A right-handed mecanum wheel has ten slanted rollers, held at their ends by two of these plates, one on each face. Zero is on the axle at the plate's outer face, with z into the wheel, which is 31 wide.

- One roller has its middle at (31.5, 0, 15.5) and its axis along (0, 1, 1). The others follow every 36°. This plate holds each roller's near end, at -y for that one.
- A roller is 29.8 long over its bushes and needs 0.4 of end play in all. It turns on a 2.42 pin.
- The core between the plates has a 15.8 spigot with a 2 mm key that reaches 8.9 from the axle, at angle 0.
- Three M2.5 bolts on a 24 circle, one at angle 0.
- The ground is 37.5 from the axle.
- Each roller end takes 33 N across the pin and 26 N along it.
- 4,000 a year.

The ten roller ends lie square to ten slanted axes, so I bend ten ears up by 45° from a flat disc. At 4,000 a year a progressive die can pierce, slit and bend them all alike. The sheet is 1.5 mm 5052-H32, which takes an inside bend radius of 1.5 mm.

Each ear's inner face lies 15.1 mm from the roller's middle: half of 29.8, plus half the play. The weak place is beside the end of each slit, where a slanted neck 6.2 mm wide remains. The thrust of 26 N bends it with about 210 N mm: over 2.3 mm³, that is about 90 MPa.

The ear is rounded at 2.8 mm about its 2.5 mm hole. Its tip then reaches 36.3 mm from the axle, 1.2 mm above the ground. Slits 1.6 mm wide free each ear from the disc so that it bends cleanly. The 16 mm bore has a 2.2 mm keyway that sets the ears to the bolts.

CAD program (CadQuery, mm):

```python
"""Wheel plate right hand."""

import math
import cadquery as cq

CLEAR_M25 = 2.7
WHEEL_D = 75
WHEEL_W = 31
ROLLERS = 10
ROLLER_ANGLE = 45
ROLLER_D = 12
ROLLER_L = 29
ROLLER_RING = (WHEEL_D - ROLLER_D) / 2
BUSH_BORE = 2.5
BUSH_FLANGE_T = 0.4
END_PLAY = 0.4
EAR_GAP = ROLLER_L + 2 * BUSH_FLANGE_T + END_PLAY
PLATE_T, PLATE_BEND_R, PLATE_BORE, BOLT_RING, BOLTS = 1.5, 1.5, 16, 12, 3
SLIT_U, SLIT_W, SLIT_END, TOOTH_CORNER, EAR_R = 25.3, 1.6, 5, 23, 2.8  # slit: its distance from the axle, width and end
TILT = math.radians(ROLLER_ANGLE)
EAR_OUT = EAR_GAP / 2 + PLATE_T  # from a roller's middle to an ear's outer face
EAR_SETBACK = (PLATE_BEND_R + PLATE_T) * math.tan(TILT / 2)
EAR_BEND = (EAR_OUT - WHEEL_W / 2 * math.cos(TILT)) / math.sin(TILT) - EAR_SETBACK  # where an ear starts to bend
EAR_HOLE = (WHEEL_W / 2 - EAR_OUT * math.cos(TILT)) / math.sin(TILT) - EAR_SETBACK  # from the bend's end to the hole
KEYWAY_W = 2.2


def turned(point, degrees):
    (x, y), a = point, math.radians(degrees)
    return x * math.cos(a) - y * math.sin(a), x * math.sin(a) + y * math.cos(a)


def plate_disc(hand):
    """The flat part of a wheel plate: ten teeth, each up to where its ear bends."""
    pitch, back, under = 360 / ROLLERS, SLIT_U - SLIT_W / 2, SLIT_U + SLIT_W / 2
    at = lambda u, t, k: turned((u, -hand * t), -hand * k * pitch)
    outline = cq.Workplane("XY").moveTo(*at(back, SLIT_END, -1))
    for k in range(ROLLERS):
        outline = (
            outline.lineTo(*at(back, TOOTH_CORNER, k - 1))
            .lineTo(*at(ROLLER_RING + EAR_R, EAR_BEND, k))
            .lineTo(*at(under, EAR_BEND, k))
            .lineTo(*at(under, SLIT_END, k))
            .threePointArc(at(SLIT_U, SLIT_END - SLIT_W / 2, k), at(back, SLIT_END, k))
        )
    disc = outline.close().extrude(PLATE_T)
    bore = cq.Workplane("XY").circle(PLATE_BORE / 2).extrude(PLATE_T)
    keyway = cq.Workplane("XY").center(PLATE_BORE / 4, 0).slot2D(PLATE_BORE / 2 + KEYWAY_W, KEYWAY_W).extrude(PLATE_T)
    bolts = cq.Workplane("XY").polarArray(BOLT_RING, 0, 360, BOLTS).circle(CLEAR_M25 / 2).extrude(PLATE_T)
    return disc.cut(bore).cut(keyway).cut(bolts)


def ear_flat(plane, hand):
    """An ear beyond its bend, which ends at y = 0."""
    root_x, hole_y = SLIT_U + SLIT_W / 2, -hand * EAR_HOLE
    dx, dy = root_x - ROLLER_RING, -hole_y
    angle = math.atan2(dy, dx) + hand * math.acos(EAR_R / math.hypot(dx, dy))
    touch = (ROLLER_RING + EAR_R * math.cos(angle), hole_y + EAR_R * math.sin(angle))
    return (
        cq.Workplane(plane)
        .moveTo(*touch)
        .lineTo(root_x, 0)
        .lineTo(ROLLER_RING + EAR_R, 0)
        .lineTo(ROLLER_RING + EAR_R, hole_y)
        .threePointArc((ROLLER_RING, hole_y - hand * EAR_R), touch)
        .close()
        .moveTo(ROLLER_RING, hole_y)
        .circle(BUSH_BORE / 2)
        .extrude(PLATE_T)
    )


hand = 1

outer, under = PLATE_BEND_R + PLATE_T, SLIT_U + SLIT_W / 2
beyond = cq.Plane(
    origin=(0, -hand * (EAR_BEND + outer * math.sin(TILT)), outer * (1 - math.cos(TILT))),
    xDir=(1, 0, 0),
    normal=(0, hand * math.sin(TILT), math.cos(TILT)),
)
ear = (
    cq.Workplane("XZ", origin=(0, -hand * EAR_BEND, 0))
    .moveTo(under, 0)
    .lineTo(ROLLER_RING + EAR_R, 0)
    .lineTo(ROLLER_RING + EAR_R, PLATE_T)
    .lineTo(under, PLATE_T)
    .close()
    .revolve(ROLLER_ANGLE, (0, outer, 0), (-hand, outer, 0))
    .union(ear_flat(beyond, hand))
)

plate = plate_disc(hand)
for k in range(ROLLERS):
    plate = plate.union(ear.rotate((0, 0, 0), (0, 0, 1), k * 360 / ROLLERS))

result = plate
```
